A robot's wrist body holds gear, motor and brake on axis z and hangs from the previous joint along x (mm from their crossing). Along z, a turning 73 neck reaches -54, a 70 gear ring starts at -50 and its end plate ends at -35 (eight M3 on a 64 circle), a 54 stator stops at -8, and a 71 brake carrier with a 52 pilot lies on z 3 (four M2.5 on a 64 circle, 45° off x), below an 80 cover whose keyed seam crosses the axis at 26 and rises 24° toward x. Along x, a 64 spigot seats at 58, with eight radial M3 at 65.6 and a 3 pin at z 29, a 3.5 thick seal lies flush with 80 from 61 to 69, and a 74 skirt turns beyond; the peak is 36 N m, amid dust and splashes, for 1,000 a year.

Gear, stator and brake carrier must share one axis, so their seats, 69.95, 54 and 52 mm, are fine-turned in one chucking to JS7. The body round them is sand-cast A356, then milled and painted.

Sand suits the inside. The port's cavity is 72 mm wide behind a 52 mm throat, so a steel core could not be drawn out, while a sand core breaks up. The stator sits in a sleeve with a 4 mm wall. Four ribs, 9 mm wide, run along it from the floor behind the gear and hold the carrier's threads. The two away from the port also tie it to the barrel's wall; the other two end free in the port's cavity.

At the side, the neck is milled down to 73 mm, so that the 3.5 mm seal lies flush with the 80 mm body; 4.5 mm of wall remains round the spigot for the countersunk screws. The slanted rim has a low milled step that centres the cover, and a notch toward the port for its key.

The model, in CadQuery:

```python
"""Wrist housing."""

import math
import cadquery as cq

CLOSE = 0.01  # play of a bearing's outer ring, and of the cam on its shaft
PILOT_PRESS = 0.04
LEAD = 0.5  # lead-in chamfer
EDGE = 0.3  # broken edge
DRILL_POINT = 0.3  # height of a drill's cone, in diameters
PITCH = {2: 0.4, 2.5: 0.45, 3: 0.5, 4: 0.7, 6: 1, 8: 1.25}
CLEARANCE = {2: 2.4, 2.5: 2.9, 3: 3.4, 4: 4.5, 8: 9}
SUNK_HEAD = {3: (6.72, 2), 4: (8.96, 2.5)}  # ISO 10642: diameter, key
HEAD_SINK = 0.1  # a countersunk head lies this far under its neck
DOWEL_SET = 5
DOWEL_FREE = 3.02
SEAM_SLANT = 24
SKIRT_LAP = 1.2
RIM_GASKET_WIDTH = 2
RIM_STEP, RIM_HEIGHT = 0.5, 1.4  # the milled spigot under a collar's bead
KEY_WIDTH = 10
KEY_HEIGHT = 3
KEY_ROUND = 0.9
BAND_THICK = 2
STRIP_THICK = 1.5
NECK_LAP = 3  # a neck runs this far under the next housing's skirt
CAST_WALL, CAST_ROUND, SEAT_RING, RIB_WIDTH = 4, 2.5, 5, 9
RIB_ANGLES = (45, 135, 225, 315)


class Coupling:
    """A neck that takes a spigot, a dowel and radial screws, all under a band. z runs from its shoulder toward its mouth."""

    def __init__(self, d, band, bore, throat, seat, dowel_r, screw, count):
        self.d = d
        self.band = band
        self.bore = bore
        self.throat = throat
        self.seat = seat  # depth of the spigot's seat behind the shoulder
        self.dowel_r = dowel_r
        self.screw = screw  # thread, length
        self.count = count

    @property
    def neck_d(self):
        return self.d - 2 * (BAND_THICK + STRIP_THICK)

    @property
    def neck(self):
        return self.band + NECK_LAP


class Joint:
    """A servo joint. z runs along its axis toward the cap, x along the side port, and the two cross at the origin."""

    def __init__(s):
        slant = math.radians(SEAM_SLANT)
        s.r = s.coupling.d / 2
        s.seam = s.front - s.coupling.band
        s.flange_face = s.seam - s.coupling.seat
        s.gear_face = s.flange_face + s.flange_floor
        s.gear_back = s.gear_face + s.gear_length
        s.ring_back = s.gear_back - s.hat_brim
        s.ring_face = s.ring_back - s.ring_width
        s.gear_seat, s.gear_seat_d = s.gear_back + s.end_plate, s.gear_d - CLOSE - PILOT_PRESS
        s.stack_back = s.motor_z + s.stack / 2
        s.cored_r = s.board_r - 0.6
        s.rim = cq.Plane(origin=(0, 0, s.seam_z + SKIRT_LAP), xDir=(math.cos(slant), 0, math.sin(slant)),
                         normal=(-math.sin(slant), 0, math.cos(slant)))
        s.rim_r = s.r - RIM_STEP
        s.key_x = s.rim_r - RIM_GASKET_WIDTH
        s.key_z = round(s.seam_z + SKIRT_LAP + s.key_x * math.tan(slant) - KEY_HEIGHT - 0.5, 1)


class Small(Joint):
    coupling = Coupling(d=80, band=8, bore=64, throat=52, seat=3, dowel_r=29, screw=(3, 10), count=8)
    front, joint_port = -57, 61
    seam_z, top = 26, 70
    post_r = 32
    # gear size 14
    gear_d, gear_length, ring_width, hat_brim = 70, 26, 10, 2
    gear_circle, gear_screw, gear_count = 64, (3, 20), 8
    # housing, shaft and motor
    flange_floor, end_plate, bulkhead, sleeve_end = 4, 3, -22, 3
    stator_d, stack, motor_z, pilot_d = 54, 14, -15, 52
    # brake, encoders and board
    carrier, carrier_screw = 5, (2.5, 10)
    board_r = 35.5


SMALL = Small()


def chamfered(*corners):
    """A closed outline from corners (r, z) and (r, z, chamfer)."""
    points = []
    for before, corner, after in zip(corners[-1:] + corners, corners, corners[1:] + corners):
        if len(corner) == 2:
            points.append(corner)
            continue
        for other in (before, after):
            share = corner[2] / math.dist(corner[:2], other[:2])
            points.append(tuple(a + (b - a) * share for a, b in zip(corner[:2], other)))
    return points


def revolved(points):
    return cq.Workplane("XZ").polyline(points).close().revolve(360, (0, 0, 0), (0, 1, 0))


def at_each(places, tool):
    return places.eachpoint(lambda loc: tool.val().moved(loc), True)


def thread_depth(screw, grip):
    """Full thread for a screw that clamps grip, with 1.5 pitches past its tip, to the next half millimetre."""
    m, length = screw
    return math.ceil(2 * (length - grip + 1.5 * PITCH[m])) / 2


def drill_depth(m, depth):
    return depth + 3 * PITCH[m]


def blind_hole(d, depth):
    return revolved([(0, 0), (d / 2, 0), (d / 2, -depth), (0, -depth - DRILL_POINT * d)])


def tapped_hole(m, depth):
    thread = cq.Workplane("XY").circle(m / 2).extrude(-depth)
    return blind_hole(m - PITCH[m], drill_depth(m, depth)).union(thread)


def neck_holes(c):
    """The countersunk screw holes and the dowel hole of a neck."""
    m = c.screw[0]
    head_r, hole_r, wall = SUNK_HEAD[m][0] / 2, CLEARANCE[m] / 2, (c.neck_d - c.bore) / 2
    sunk = revolved([(0, HEAD_SINK), (head_r + HEAD_SINK, HEAD_SINK), (hole_r, hole_r - head_r), (hole_r, -wall), (0, -wall)])
    sunk = sunk.rotate((0, 0, 0), (0, 1, 0), 90)
    stations = (cq.Workplane("XY", origin=(0, 0, c.band - head_r))
                .polarArray(c.neck_d / 2 - HEAD_SINK + 0.01, 180 / c.count, 360, c.count))
    dowel = blind_hole(DOWEL_FREE, DOWEL_SET + 1).translate((-c.dowel_r, 0, -c.seat))
    return at_each(stations, sunk).add(dowel)


def neck_cut(c):
    """What is machined off a cast port of full diameter."""
    r, mouth = c.d / 2 + 1, c.neck + 1
    return revolved(chamfered((0, mouth), (r, mouth), (r, 0), (c.neck_d / 2, 0), (c.neck_d / 2, c.neck, LEAD),
                              (c.bore / 2, c.neck, LEAD), (c.bore / 2, -c.seat), (0, -c.seat)))


def port_plane(port):
    return cq.Plane(origin=(port, 0, 0), xDir=(0, 0, -1), normal=(1, 0, 0))


def on_port(tool, port):
    return tool.rotate((0, 0, 0), (0, 1, 0), 90).translate((port, 0, 0))


def housing_room(s, port):
    """The cored inside: barrel and port, less the stator sleeve and its ribs."""
    c, seat = s.coupling, port - s.coupling.seat
    wall_r, sleeve_r = s.cored_r, s.stator_d / 2 + CAST_WALL
    side = (cq.Workplane(port_plane(0)).circle(s.r - CAST_WALL).extrude(seat - SEAT_RING)
            .faces(">X").edges().fillet(CAST_ROUND))
    throat = cq.Workplane(port_plane(0)).circle(c.throat / 2).extrude(port)
    barrel = (cq.Workplane("XY", origin=(0, 0, s.bulkhead)).circle(wall_r).extrude(s.top - s.bulkhead)
              .faces("<Z").edges().fillet(CAST_ROUND))
    sleeve = revolved(chamfered((0, s.front), (s.r - 0.3, s.front), (s.r - 0.3, s.bulkhead), (sleeve_r, s.bulkhead, 2),
                                (sleeve_r, s.sleeve_end), (0, s.sleeve_end)))
    ribs = (cq.Workplane("XY", origin=(0, 0, s.bulkhead - 1))
            .polarArray(wall_r - 5, RIB_ANGLES[0], 360, len(RIB_ANGLES))
            .rect(12, RIB_WIDTH).extrude(s.sleeve_end - s.bulkhead + 1)
            .edges("|Z").fillet(1.5))
    return side.union(throat).union(barrel).cut(sleeve).cut(ribs)


def port_radius(s):
    """A hair under the barrel's, so that the mitre's two creases meet in a small round."""
    return s.r - 0.05


def gear_thread(s):
    return thread_depth(s.gear_screw, s.gear_seat - s.ring_face)


def skirt_bore(s):
    return s.coupling.neck_d + 1


def rear_bore(s):
    return 2 * s.board_r + 2


def rim_spigot(s):
    """Square to the slanted rim, it just fits the collar's bead, which comes on along the axis."""
    shift = SKIRT_LAP * math.sin(math.radians(SEAM_SLANT)) / 2
    return (cq.Workplane(s.rim).center(-shift, 0)
            .ellipse(s.rim_r / math.cos(math.radians(SEAM_SLANT)) - shift, s.rim_r).extrude(-RIM_HEIGHT))


def housing_seats(s):
    """Skirt, gear seat, stator seat and carrier pilot, fine-turned to IT7 in one chucking. Gear, end plate and carrier go into the housing
    at 80 C and then have no play at any size within that. What is left centres the rigid cam within 0.02: the seats' run-out 0.003,
    and at the cam the end plate's 0.005, the carrier's 0.002, the rear bearing's play 0.004 and the cam's own 0.005"""
    skirt_r, skirt_end, gear_r = skirt_bore(s) / 2, s.ring_face - 1, s.gear_seat_d / 2
    return chamfered((skirt_r + EDGE, s.front), (skirt_r, s.front + EDGE), (skirt_r, skirt_end), (gear_r, skirt_end, EDGE), (gear_r, s.gear_seat),
                     (s.stator_d / 2, s.gear_seat, LEAD), (s.stator_d / 2, s.stack_back), (s.pilot_d / 2, s.stack_back), (s.pilot_d / 2, s.sleeve_end))


def housing(s, port):
    c = s.coupling
    above_rim = cq.Workplane(s.rim).workplane(offset=-RIM_HEIGHT).circle(2 * s.r).extrude(2 * s.r)
    part = (cq.Workplane("XY", origin=(0, 0, s.front)).circle(s.r).extrude(s.top - s.front)
            .cut(above_rim)
            .union(rim_spigot(s))
            .union(cq.Workplane(port_plane(0)).circle(port_radius(s)).extrude(port + c.neck))
            .cut(housing_room(s, port)))
    part = part.cut(revolved([(0, s.front), *housing_seats(s), (rear_bore(s) / 2, s.sleeve_end), (rear_bore(s) / 2, s.top), (0, s.top)]))

    key = (cq.Workplane("XY", origin=(s.key_x - KEY_WIDTH / 2, 0, s.key_z))
           .rect(KEY_WIDTH, KEY_WIDTH).extrude(2 * KEY_HEIGHT)
           .edges("|Z").fillet(KEY_ROUND))
    part = part.cut(key).cut(on_port(neck_cut(c), port)).cut(on_port(neck_holes(c), port))

    gear_places = (cq.Workplane(cq.Plane(origin=(0, 0, s.gear_seat), xDir=(1, 0, 0), normal=(0, 0, -1)))
                   .polarArray(s.gear_circle / 2, 0, 360, s.gear_count))
    carrier_places = (cq.Workplane("XY", origin=(0, 0, s.sleeve_end))
                      .polarArray(s.post_r, RIB_ANGLES[0], 360, len(RIB_ANGLES)))
    return (part
            .cut(at_each(gear_places, tapped_hole(s.gear_screw[0], gear_thread(s))))
            .cut(at_each(carrier_places, tapped_hole(s.carrier_screw[0], thread_depth(s.carrier_screw, s.carrier)))))


result = housing(SMALL, SMALL.joint_port)
```
